Our rental depots need to reach the carrier's fuses through an opening in its upright rear panel. Design the cover for it.

All positions are from the opening's centre. The opening is 260 mm wide and 140 mm high, with 10 mm corner radii. Eight M5 threaded inserts surround it: at 140 mm left and right and on the middle line, in rows 80 mm above and below, plus one at each side on the centre height. A foam gasket 3 mm thick goes between, squeezed to 2 mm; it is cut to the cover's outline.

Antenna sockets begin 91 mm above the centre and a lid lies 95 mm below it. Other fittings begin 198 mm to either side. Expect rain, garden hoses and the odd knee. Annual quantity is 100.

A flat sheet is enough if it stays flat between its screws, which stand up to 140 mm apart with foam pushing back. I use 1.5 mm DC01 steel; aluminium of that thickness would bow about three times as far, and the gasket would leak there first.

The sheet is 300 x 180 mm. It laps the opening by 20 mm all round, which puts the screws in the middle of the gasket's land and leaves 7 mm of metal outside each hole. At 90 mm from the centre it also stays just below the antenna sockets and above the lid.

Eight 6 mm holes give each M5 screw 0.5 mm of play all round, so inserts slightly out of place still line up. Corners are rounded to 10 mm.

Laser cutting makes the whole shape in one step with no bends. Powder coating keeps off the rust.

CAD program (OpenSCAD, mm):

```openscad
// Hatch.

$fn = 96;

eps = 0.01;

SKIN = 1.5;
HATCH = [260, 140];
HATCH_LAP = 20;
HATCH_SCREWS = [
    for (i = [-1, 0, 1], j = [-1, 0, 1])
        if (i != 0 || j != 0)
            [i * (HATCH[0] + HATCH_LAP) / 2, j * (HATCH[1] + HATCH_LAP) / 2]
];
t = SKIN;
open_middle = false;

module rounded_rectangle(size, r) {
    offset(r = r)
        square([size[0] - 2 * r, size[1] - 2 * r], center = true);
}

difference() {
    linear_extrude(height = t)
        difference() {
            rounded_rectangle([HATCH[0] + 2 * HATCH_LAP, HATCH[1] + 2 * HATCH_LAP], 10);
            if (open_middle)
                rounded_rectangle(HATCH, 10);
        }
    for (p = HATCH_SCREWS)
        translate([p[0], p[1], -eps])
            cylinder(r = 3, h = t + 2 * eps);
}
```
